Flat plates in a drone's hub are held 120 mm apart by identical posts.

Eight posts stand between the deck (3 mm) and the top plate (1.5 mm). Two hang the rear of the equipment tray below the lower plate (3 mm); there the screw also passes 6 mm of tray and beam.

- All plates have 6.6 mm holes for M6 screws. The screws are 16 mm long, and 20 mm at the tray.
- The two rear posts together carry a little over half of the slung load and the lower batteries. At 2.5 g each is pulled with about 820 N.
- Plates must stay parallel, so the posts' lengths must match.
- One kind of post for all ten places; 600 a year.

Ten equal posts at 600 a year should need as little work as possible. I saw them from 12 mm drawn 6061 bar, leave the outside as drawn, and face and tap both ends. Facing sets the 120 mm length, so the plates stay parallel.

Each end has an M6 thread 18 mm deep. The longest reach of any screw is 14.5 mm, through the top plate, so none bottoms. The tray's screws still have 14 mm in the thread.

The weakest section is at the threads, where 12 mm less the 6 mm hole leaves 85 mm². The 820 N of a rear post make 10 MPa there. Strength would allow a thinner bar, but 12 mm leaves a 3 mm wall round the thread and a shoulder that covers the plates' 6.6 mm holes. Hexagon bar would give a grip for a spanner, but the screws are tightened from both ends anyway.

CAD program (CadQuery, mm):

```python
"""Pillar."""

import cadquery as cq

PITCH = {3: 0.5, 4: 0.7, 5: 0.8, 6: 1, 8: 1.25, 10: 1.5, 12: 1.75}
PILLAR_H = 120
PILLAR_D = 12
TAP_D = 6
TAP_DEPTH = 18


def make_pillar(height):
    # A blind thread has three pitches of core hole under it.
    core_d = TAP_D - PITCH[TAP_D]
    drill_depth = TAP_DEPTH + 3 * PITCH[TAP_D]
    return (
        cq.Workplane("XY")
        .circle(PILLAR_D / 2)
        .extrude(height)
        .faces(">Z")
        .workplane()
        .cboreHole(core_d, TAP_D, TAP_DEPTH, drill_depth)
        .faces("<Z")
        .workplane()
        .cboreHole(core_d, TAP_D, TAP_DEPTH, drill_depth)
    )


result = make_pillar(PILLAR_H)
```
